- Lid over the side gears of a robot's wrist. It keeps grease in, and water out to IP67.
- Origin: the bend axis where it meets the joint face; x toward the tool, z across, heights h off the face (mm).
- Joint face of the wrist: x −52 to 128, z ±50, narrowing at both ends. A bearing's Ø85 bore round the bend axis opens in it, chamfered to Ø86. M5 threads at (121, 0), (100, ±36), (48, ±41), (−34, ±37).
- Inside, a slanting shaft: its line starts at x 0, h 32 and falls 30° toward the tool. Its Ø43 bevel gear peaks at x 39, h 34.4. A Ø34 bearing housing follows, 42 to 82 mm along the shaft.
- The wrist has to pass a narrow machine window: h 80 at most.
- It comes off for service; knocks from outside are likely.
- 1,000 a year.

A flat-topped box over the tallest gear would be bulky, so the cover follows what is under it. A low rim, 20 mm high, takes the screws. From it a faceted crown rises to 41 mm over the slanting gear. Inside, the ceiling is at 36.5 mm, 2 mm clear of the teeth, under a 4.5 mm roof that stands knocks.

Beside the slanting gear the joint face is about 18 mm wide. That gives the M5 screws room. Round the bearing's bore the wrist leaves only 7 mm of land, still enough for a bead of liquid gasket. The seven screws sit in counterbores 8 mm deep, so no head catches on a machine door.

I sand-cast it in A356 with the hollow side up; the rim's draft and the sloping crown let the pattern out. At this volume a pressure die would not pay. Then the joint face is milled, and the holes are drilled and counterbored.

The model, in build123d:

```python
"""Gear cover. The origin is the wrist's centre, with y along the bend axis; the joint face is at y = 64, so h = y - 64."""

import math
from collections import namedtuple
from functools import cache
from build123d import *

Facing = namedtuple("Facing", "name plane")
Seat = namedtuple("Seat", "name plane steps fits points", defaults=((), ((0, 0),)))  # steps: (diameter, depth)
Holes = namedtuple("Holes", "name plane points d depth thread head reamed pitch", defaults=(0, None, False, 0))
Groove = namedtuple("Groove", "name plane d top depth points", defaults=(((0, 0),),))  # in a seat's wall
Bolting = namedtuple("Bolting", "points d length sunk", defaults=(0,))


def both_sides(half):
    """An outline that is symmetric about its first axis."""
    return [*half, *((u, -v) for u, v in reversed(half) if v)]


def facing(way, x=0.0, y=0.0, z=0.0):
    """The plane through a point that looks along an axis. Its own x is the link's x, or y if it looks along x."""
    normal = Vector(*(float(way[1] == axis) for axis in "xyz")) * (1 if way[0] == "+" else -1)
    return Plane((x, y, z), x_dir=(0, 1, 0) if way[1] == "x" else (1, 0, 0), z_dir=normal)


PITCH = {3: 0.5, 4: 0.7, 5: 0.8, 6: 1, 8: 1.25, 10: 1.5, 12: 1.75, 20: 2.5}
CLEARANCE = {3: 3.4, 4: 4.5, 5: 5.5, 6: 6.6, 8: 9, 10: 11, 12: 13.5, 20: 22}
CAP_HEAD = {3: (5.5, 2.5), 4: (7, 3), 5: (8.5, 4), 6: (10, 5), 8: (13, 6), 10: (16, 8), 12: (18, 10), 20: (30, 17)}  # ISO 4762: head, key
LEAD_IN = 0.5
DRAFT = 1.5


def cleared(name, plane, bolting, depth):
    head = (CAP_HEAD[bolting.d][0] + 1, bolting.sunk) if bolting.sunk else None
    return Holes(name, plane, bolting.points, CLEARANCE[bolting.d], depth, head=head)


PAN = both_sides([(128, 18), (112, 42), (60, 50), (-36, 50), (-52, 32)])
PAN_Y = (35, 64)
COVER_BOLTS = Bolting(both_sides([(121, 0), (100, 36), (48, 41), (-34, 37)]), 5, 20, 8)
COVER_Y = (PAN_Y[1], 84, 105)
COVER_CROWN = [both_sides([(112, 12), (88, 30), (30, 35), (-22, 31), (-46, 14)]), both_sides([(74, 8), (62, 21), (30, 24), (0, 21), (-12, 9)])]
COVER_ROOM = [(COVER_Y[0] - 1, both_sides([(113, 13), (94, 28), (30, 32), (-18, 26), (-34, 12)])), (82, both_sides([(104, 10), (84, 25), (30, 29), (-16, 24), (-32, 11)])), (100.5, both_sides([(70, 6), (60, 17), (30, 20), (2, 17), (-8, 7)]))]
COVER_CUTS = [Facing("joint face", facing("-y", y=COVER_Y[0])), cleared("cover screws", facing("+y", y=COVER_Y[1]), COVER_BOLTS, COVER_Y[1] - COVER_Y[0])]


def outline(points, r=0.0):
    """A flat face through corner points, with its corners rounded."""
    if sum(a[0] * b[1] - b[0] * a[1] for a, b in zip(points, [*points[1:], points[0]])) < 0:
        points = points[::-1]
    face = Face(Wire.make_polygon(points))
    return face.fillet_2d(r, face.vertices()) if r else face


def prism(face, z0, z1, plane=Plane.XY, taper=0.0, edge=0.0, mode=Mode.ADD):
    """Extrudes a face from z0 to z1 over a plane; edge rounds the far rim."""
    way = Axis(plane.offset(z0).origin, plane.z_dir * (z1 - z0))
    block = Solid.extrude(plane.offset(z0) * face, plane.z_dir * (z1 - z0))
    if taper:
        block = block.draft(block.faces().sort_by(way)[1:-1], Plane(way.position, z_dir=way.direction), taper)
    if edge:
        block = block.fillet(edge, block.faces().sort_by(way)[-1].edges())
    add(block, mode=mode)


def side_prism(face, y0, y1, **how):
    """The same for a face drawn in x and z, from y0 to y1."""
    prism(face, -y0, -y1, Plane.XZ, **how)


def to_axis(points):
    return [(0, points[0][1]), *points, (0, points[-1][1])]


def lead_ins(seat):
    """(diameter, depth of its mouth) for each fit of a seat that has room for a chamfer."""
    above = [(math.inf, 0), *seat.steps]
    return [(d, top) for (d, _), (wider, top) in zip(seat.steps, above) if d in seat.fits and wider - d > 7]


def cut_profile(cut):
    if isinstance(cut, Groove):
        return to_axis([(cut.d / 2, -cut.top), (cut.d / 2, -cut.depth)])
    if isinstance(cut, Seat):
        steps, chamfers = cut.steps, dict(lead_ins(cut))
    else:
        hole = [(cut.d, cut.thread), (cut.d - (cut.pitch or PITCH[cut.d]), cut.depth)] if cut.thread else [(cut.d, cut.depth)]
        steps, chamfers = [*([cut.head] if cut.head else []), *hole], {}
    points = []
    for (d, depth), top in zip(steps, [0, *(z for _, z in steps)]):
        points += [(d / 2 + LEAD_IN, -top), (d / 2, -top - LEAD_IN)] if d in chamfers else [(d / 2, -top)]
        points.append((d / 2, -depth))
    return to_axis(points)


def machine(cuts):
    """Cuts seats and holes. Threads are plain, at their major diameter."""
    tools = [(cut, Solid.revolve(Plane.XZ * outline(cut_profile(cut)), 360, Axis.Z)) for cut in cuts if not isinstance(cut, Facing)]
    if tools:
        add([cut.plane.location * Pos(*p) * tool for cut, tool in tools for p in cut.points], mode=Mode.SUBTRACT)


@cache
def gear_cover_body():
    with BuildPart() as cover:
        side_prism(outline(PAN, 12), *COVER_Y[:2], taper=DRAFT, edge=3)
        loft([Plane.XZ.offset(-y) * outline(points, 5) for y, points in zip(COVER_Y[1:], COVER_CROWN)])
    return cover.part


def gear_cover_room():
    with BuildPart() as room:
        loft([Plane.XZ.offset(-y) * outline(points, 5) for y, points in COVER_ROOM], ruled=True)
    return room.part


body = gear_cover_body()
room = gear_cover_room()
cuts = COVER_CUTS

with BuildPart() as piece:
    add(body)
    add(room, mode=Mode.SUBTRACT)
    machine(cuts)

result = piece.part
```
